This part joins a motor's rotor iron to the fan blades around it and turns at 2,550 rpm. All torque, 0.22 N·m, passes through it, and it should shed the rotor's heat into the air stream.

Take the fan's axis and the seat of the hub's flange as datum. The hub has a 14 mm spigot, which points to the air inlet, and a 22 mm flange on the motor's side. The rotor iron is 89.1 mm across and lies 15.5 to 49.5 mm from the datum. Its cast end ring reaches back to the datum, where its flat end is 80 mm across.

Outside are seven blades of 1 mm steel, with feet curved to a 92 mm diameter. Each weighs about 55 g, with its centre of mass about 80 mm from the axis. A fixed skirt of 92 mm begins at 55.5 mm, and a fixed lattice stands 8 mm from the datum on the inlet side. Make 20,000 a year.

At 267 rad/s each blade pulls outward with 0.055 x 267² x 0.08 = about 310 N. The blades are steel, so I make the cup of steel too and weld them straight onto it. A plastic hub round the iron would also keep the heat in.

The cup is deep drawn from 1.5 mm DC01 in two stages, then trimmed and pierced. The outside is 92 mm, to match the blades' feet. The inside is 89 mm, 0.1 mm less than the rotor iron, which is pressed in.

The inner corner has a radius of 4.5 mm, three times the sheet, so that it draws without tearing. That leaves a flat floor 80 mm across, just what the end ring needs to stand on, and the floor so sets the iron's depth.

The hole is 14.04 mm, a close fit on the hub's spigot. The wall is long enough to cover the iron and ends 1 mm before the fixed skirt, which keeps the opening there narrow.

The model, in FreeCAD:

```python
"""Rotor cup. The seat of the hub's flange is at z = 38.5, and z points to the motor's side."""

import FreeCAD as App
import Part
from FreeCAD import Vector

MOTOR_R = 46
CUP_Z, CUP_END, CUP_T, CUP_FILLET = 37, 93, 1.5, 4.5
HUB_SPIGOT = 14


def cup_form(r, z, corner):
    form = Part.makeCylinder(r, CUP_END - z, Vector(0, 0, z))
    bottom_edge = min(form.Edges, key=lambda e: e.CenterOfMass.z)
    return form.makeFillet(corner, [bottom_edge])


def make_rotor_cup():
    cup = cup_form(MOTOR_R, CUP_Z, CUP_FILLET + CUP_T)
    cup = cup.cut(cup_form(MOTOR_R - CUP_T, CUP_Z + CUP_T, CUP_FILLET))
    return cup.cut(Part.makeCylinder(HUB_SPIGOT / 2 + 0.02, CUP_END))


result = make_rotor_cup()
Part.show(result)
```
